Joins four mains contact arms to a relay's rocking armature and insulates them from it. Datum: the middle of the hinge edge, with the armature drawn in; x forward, z up.

- Armature: 1.2 mm thick, front face at x 1.2, with 1.9 mm holes at y ±3.3, z -5.2. A 0.4 mm insulating sheet with 3 mm holes covers it. Its tail, 2 mm wide, rises to z 3.9 and holds a spring's eye.
- Yoke lugs: tops at z 0, y 6 to 7.8 on both sides, to x 1.1. They carry the weight.
- Arms: strips 0.25 x 2.4 mm at x 3.2, y ±2.2 and ±6.6, at 250 V AC. Each has a 0.7 mm hole at z -6.5 to anchor it.
- Test plunger: presses down with up to 3.6 N at x 7, y -2.7, z -7.2, and slides a little sideways.
- Flag: a 1 mm round knuckle, 1.1 mm wide, at x 5.85, y 7.3, z -7.8, to be moved both ways.
- Cover: walls at y ±9.0, and ±8.8 beyond x 4.3; front at x 7.9; roof at z 5.4. The plunger's guide hangs from the roof, from x 4.4 forward: down to z 1.2 at y -5.5 to -2.2, and to z -1.3 at y -2.2 to 1.0.
- Arc barrier: side guards at z -14.0 to -9.8, with inner faces at y ±8.3 at x 0.7, closing to ±8.1 at x 3.2.
- 500,000 a year.

The four arms must keep their places relative to each other, so I mould the carrier round them. PBT-GF30 V0 is stiff enough to hold their roots. A 1.5 mm plate backs the arms, and a block from z -8.4 to -3.2 closes over them with 1.95 mm in front.

Two 1.8 mm studs pass through sheet and armature and are headed to 2.6 mm. Ears hang 0.05 mm above the yoke's lugs, so the armature can't drop off its edge.

Between the arms stand 0.8 mm ribs that lengthen the surface path. A 0.8 mm shield wraps the armature's tail up to z 5, with 0.8 mm left in front of the tail for the spring's eye.

The plunger gets a ledge 2.6 mm wide and 1.2 mm thick. At its root 3.6 N x 1.7 mm makes about 10 MPa. The flag gets a hook with 0.1 mm of play. The block's sides taper by 0.25 mm, because the cover narrows there. Shield, hook and the fins behind the outer arms need slides in the mould.

The part in CadQuery (millimetres):

```python
"""Carrier."""

import cadquery as cq

PLAY = 0.1  # of mouldings that move in each other
POLE_PITCH = 4.4
POLES = [POLE_PITCH * k for k in (-1.5, -0.5, 0.5, 1.5)]
BETWEEN_POLES = [-POLE_PITCH, 0, POLE_PITCH]
RIB_T = 0.8
YOKE_WAIST = 12
ARMATURE_T = 1.2
NECK_TOP = 0.9
SHEET_T = 0.4
STUDS, STUD_D, STUD_HEAD_D, STUD_HEAD_H, SHEET_HOLE = [(-3.3, -5.2), (3.3, -5.2)], 1.8, 2.6, 0.5, 3
CARRIER_X, CARRIER_T, CARRIER_W, CARRIER_TOP, CARRIER_BOTTOM = ARMATURE_T + SHEET_T, 1.5, 17.5, 1.8, -8.4
BLOCK_TOP, BLOCK_X, BLOCK_W, RIB_X, EAR_X = -3.2, 5.3, 17, 4.1, -0.1
ARM_T, ARM_W, ARM_BEND_Z = 0.25, 2.4, 1.9
ARM_SET_Z = -9.4
ARM_X = CARRIER_X + CARRIER_T + ARM_T / 2
ARM_ANCHOR_Z, ARM_ANCHOR_D = -6.5, 0.7
WING_T, FIN_T, FIN_X, FIN_Y, FIN_Z = 0.8, 0.8, 2.1, 7.8, -14.8
SHIELD_X, SHIELD_Y, SHIELD_T, SHIELD_TOP = 2, 1.7, 0.8, 5  # room for the spring's round eye, and 3 mm of air from it to the arms
LEDGE_X, LEDGE_T, LEDGE_W, LEDGE_SHIFT = 7, 1.2, 2.6, 0.4  # for the test plunger, which slides a little sideways
HOOK_T, HOOK_SIDE, HOOK_R = 0.8, 0.7, 0.5  # for the flag; rounded like the cover's corner
FLAG_Y = 7.3
FLAG_W = 1.1
KNUCKLE_D = 1
PIVOT_Y = -2.7


def stake_head(stud_d, head_d, head_h, headed):
    """Diameter and height of a stud's end: its head, or the plain length that the head is formed from."""
    return (head_d, head_h) if headed else (stud_d, head_h * (head_d / stud_d) ** 2)


NECK_Y = YOKE_WAIST / 2 - 0.15

headed = True

face, side = CARRIER_X + CARRIER_T, CARRIER_W / 2
hook_l, hook_w = KNUCKLE_D + PLAY + HOOK_T, FLAG_W + PLAY + HOOK_SIDE

carrier = cq.Workplane("XY", origin=(CARRIER_X, 0, CARRIER_BOTTOM)).box(
    CARRIER_T, CARRIER_W, CARRIER_TOP - CARRIER_BOTTOM, centered=(False, True, False)
)

# creepage ribs between the arms
for y in BETWEEN_POLES:
    rib = cq.Workplane("XY", origin=(CARRIER_X, y, CARRIER_BOTTOM - 1.2)).box(
        RIB_X - CARRIER_X, RIB_T, CARRIER_TOP - CARRIER_BOTTOM + 1.6, centered=(False, True, False)
    )
    carrier = carrier.union(rib)

# the front block embeds the arms; its sides taper to run clear of the cover
block = (
    cq.Workplane("XY", origin=(0, 0, CARRIER_BOTTOM))
    .polyline([(face, -side), (BLOCK_X, -BLOCK_W / 2), (BLOCK_X, BLOCK_W / 2), (face, side)])
    .close()
    .extrude(BLOCK_TOP - CARRIER_BOTTOM)
)
carrier = carrier.union(block)

# wings beside the armature
wing = (
    cq.Workplane("XZ", origin=(0, side, 0))
    .polyline([(EAR_X, CARRIER_TOP), (EAR_X, BLOCK_TOP), (FIN_X, -5.2), (face, -5.2), (face, CARRIER_TOP)])
    .close()
    .extrude(WING_T)
)
# fins behind the outer arms
fin = (
    cq.Workplane("XZ", origin=(0, FIN_Y, 0))
    .polyline([
        (FIN_X, CARRIER_BOTTOM),
        (FIN_X - 0.4, FIN_Z),
        (FIN_X + FIN_T - 0.4, FIN_Z),
        (FIN_X + FIN_T, CARRIER_BOTTOM),
    ])
    .close()
    .extrude(WING_T)
)
# ears that hang on the yoke's lugs, joined by an eave over the armature's neck
ear = (
    cq.Workplane("YZ", origin=(EAR_X, 0, 0))
    .polyline([
        (SHIELD_Y, NECK_TOP + 0.1),
        (NECK_Y + 0.25, NECK_TOP + 0.1),
        (NECK_Y + 0.25, 0.05),
        (side, 0.05),
        (side, CARRIER_TOP),
        (SHIELD_Y, CARRIER_TOP),
    ])
    .close()
    .extrude(CARRIER_X - EAR_X)
)
for part in (wing, fin, ear):
    carrier = carrier.union(part).union(part.mirror("XZ"))

# shield round the armature's tail
shield = (
    cq.Workplane("XY", origin=(0, 0, CARRIER_TOP))
    .polyline([
        (SHIELD_X, SHIELD_Y),
        (EAR_X, SHIELD_Y),
        (EAR_X, SHIELD_Y + SHIELD_T),
        (SHIELD_X + SHIELD_T, SHIELD_Y + SHIELD_T),
        (SHIELD_X + SHIELD_T, -SHIELD_Y - SHIELD_T),
        (EAR_X, -SHIELD_Y - SHIELD_T),
        (EAR_X, -SHIELD_Y),
        (SHIELD_X, -SHIELD_Y),
    ])
    .close()
    .extrude(SHIELD_TOP - CARRIER_TOP)
    .edges("|Z and >X")
    .fillet(SHIELD_T)
)
carrier = carrier.union(shield)

# on the block's face: a ledge for the test plunger, a hook for the flag
ledge = cq.Workplane("XY", origin=(BLOCK_X, PIVOT_Y - LEDGE_SHIFT, CARRIER_BOTTOM)).box(
    LEDGE_X - BLOCK_X, LEDGE_W, LEDGE_T, centered=(False, True, False)
)
hook_plane = cq.Workplane("XY", origin=(BLOCK_X, FLAG_Y - FLAG_W / 2, CARRIER_BOTTOM))
knuckle_room = hook_plane.box(KNUCKLE_D + PLAY, FLAG_W + PLAY, LEDGE_T, centered=False)
hook = (
    cq.Workplane("XY", origin=(face, FLAG_Y - FLAG_W / 2, CARRIER_BOTTOM))
    .box(BLOCK_X - face + hook_l, hook_w, LEDGE_T, centered=False)
    .edges("|Z and >X and >Y")
    .fillet(HOOK_R)
    .cut(knuckle_room)
)
carrier = carrier.union(ledge).union(hook)

head_d, head_h = stake_head(STUD_D, STUD_HEAD_D, STUD_HEAD_H, headed)
for d, start, end in ((SHEET_HOLE - 0.1, ARMATURE_T, CARRIER_X), (STUD_D, 0, ARMATURE_T), (head_d, -head_h, 0)):
    studs = cq.Workplane("YZ", origin=(start, 0, 0)).pushPoints(STUDS).circle(d / 2).extrude(end - start)
    carrier = carrier.union(studs)

# slots of the embedded contact arms
arm = (
    cq.Workplane("YZ")
    .moveTo(0, (ARM_SET_Z + ARM_BEND_Z) / 2)
    .rect(ARM_W, ARM_BEND_Z - ARM_SET_Z)
    .moveTo(0, ARM_ANCHOR_Z)  # the carrier flows through it
    .circle(ARM_ANCHOR_D / 2)
    .extrude(ARM_T / 2, both=True)
)
for y in POLES:
    carrier = carrier.cut(arm.translate((ARM_X, y, 0)))

result = carrier
```
